Each free wheel of our tracked robot turns on a fixed axle that sticks out from one side of an aluminium plate. I need that axle.

Datum is the outer face of a hard washer on the plate. Behind it lie washer, plate and washer, 16 mm in all, with 12.5 mm the tightest hole. Behind those the axle meets either an M12 lock nut, 14.4 tall, or a bar tapped M12, 23 deep. The washers are 13 mm in the bore.

The wheel runs on two 6201 bearings (12 × 32 × 10) with a 10 mm spacer between their inner rings, centred 54 mm out. The inner bearing sits 3 mm inside the wheel's 32 mm bore; its inner ring is about 18 across. All inner rings must be clamped endwise. The wheel may load the axle with 450 N across it, plus 270 N along it at a 100 mm radius. Wet soil. Twelve a year.

At the datum, 450 N × 54 mm and 270 N × 100 mm make 51 N m. In the 9.4 mm thread relief alone that would be over 600 MPa, so a 20 mm shoulder clamped on the washer takes it. With 18 kN of preload it lifts only at about 64 N m; flats 17 mm across let us tighten it that far.

I turn it from quenched and tempered C45, blackened. Tightening to 18 kN stresses the thread relief to about 340 MPa, twist included; this steel yields at about 430, but merely normalised C45 at about 305. The threaded end is 35 long: 16 for the stack and 19 for the nut or bar.

The 20 mm body tapers to 16 as it enters the wheel, so that it touches only the inner ring, 39 mm out. The 12 mm journal ends 0.5 mm short of the outer bearing's face. An M6 screw in its end, with two washers, therefore clamps the rings and not the axle. Bending in the journal peaks at (450 × 15 + 270 × 100) / 170 = 199 MPa, which C45 stands.

CAD program (OpenSCAD, mm):

```openscad
// Stub axle.

$fn = 96;
eps = 0.01;

TAP_DEPTH = 15;
TRACK_X = 255;
HUB_HALF = 15;
CHASSIS_X = 190;
SIDE_T = 6;
STUB_D = 20;
STUB_THREAD = 35;
STUB_SHOULDER_D = 16;
STUB_FLATS = 17;
STUB_FLAT_Z = [8, 24];
AXLE_WASHER = [13, 35, 5];  // DIN 6340, on both faces of the side plate
STUB_BODY = TRACK_X - HUB_HALF - CHASSIS_X - SIDE_T - AXLE_WASHER[2];
STUB_END = STUB_BODY + 2 * HUB_HALF - 0.5;

STUB_STUD = [
    [5, -STUB_THREAD],
    [6, 1 - STUB_THREAD],
    [6, -3],
    [4.7, -3],
    [4.7, 0]
];
STUB_JOURNAL = [
    [STUB_D / 2, STUB_BODY - 4],
    [STUB_SHOULDER_D / 2, STUB_BODY - 2],
    [STUB_SHOULDER_D / 2, STUB_BODY],
    [6, STUB_BODY],
    [6, STUB_END - 0.6],
    [5.4, STUB_END]
];

// Revolves the corners (radius, z) about Z.
module turned(profile) {
    rotate_extrude() polygon(profile);
}

module axle() {
    difference() {
        turned(concat(
            [[0, -STUB_THREAD]],
            STUB_STUD,
            [[STUB_D / 2, 0]],
            STUB_JOURNAL,
            [[0, STUB_END]]
        ));

        translate([0, 0, STUB_END - TAP_DEPTH - 1])
            cylinder(d = 6, h = TAP_DEPTH + 1 + eps);

        // spanner flats
        for (s = [0, 1])
            mirror([0, s, 0])
                translate([-STUB_D, STUB_FLATS / 2, STUB_FLAT_Z[0]])
                    cube([2 * STUB_D, STUB_D - STUB_FLATS / 2, STUB_FLAT_Z[1] - STUB_FLAT_Z[0]]);
    }
}

axle();
```
